A robot's lower arm carries a steel stud that swings between two fixed pegs and so limits the joint. The stud needs a cushion, so that a touch at teaching speed doesn't jar the gears.

Sizes round the stud's axis:
- The stud is 23.95 across and 24 long, above a shoulder 32 across.
- The pegs are 27 across where they meet the cushion, and touch it over 13 of its length.
- At the end of normal travel the nearer peg's centre is still 30.9 from the stud's axis. Nothing may touch there, but contact should follow within 2° of arm travel. The stud swings on a radius of 124.

At worst the drive pushes with 1,375 N m, or 12 kN at the stud: the nearer peg meets it at a slant, which leaves a lever of 114. The steel may take that; the cushion needn't survive it unmarked. Expect grease and coolant. Yearly need: 3,000.

TPU suits this: it cushions, resists oil and comes as tube, so each sleeve is just a sawn length with no mould to pay for. The grade must be ether-based, as the water in coolant slowly breaks down the ester-based ones.

The bore is 24, which leaves 0.05 for adhesive on the stud. Tube varies by some tenths, though: a tight bore stretches over the stud, and the adhesive must be one that fills the gap in a loose one. The length is 24, flush with the stud's end.

The outside follows from the stop angle. At the end of travel there is 30.9 - 13.5 = 17.4 mm from the stud's axis to the peg's surface. A sleeve 32 across takes 16 of it and leaves 1.4 mm, which the arm covers in about 0.7°. At 36 across it would touch before the travel ends.

That gives a wall of 4 mm, level with the shoulder, which backs its lower end. Under the drive's full 12 kN the wall will squash and the steel core takes over. How often the sleeve stands that is to be tested.

CAD program (CadQuery, mm):

```python
"""Buffer sleeve. z runs along the stud's axis from the underside of its shoulder, which is 4 thick, so the sleeve starts at z = 4."""

import cadquery as cq

BUFFER_SIZE, BUFFER_CORE = (32, 28), 24  # a polyurethane sleeve on a steel core
SHOULDER = 4

result = (
    cq.Workplane("XY", origin=(0, 0, SHOULDER))
    .circle(BUFFER_SIZE[0] / 2)
    .circle(BUFFER_CORE / 2)
    .extrude(BUFFER_SIZE[1] - SHOULDER)
)
```
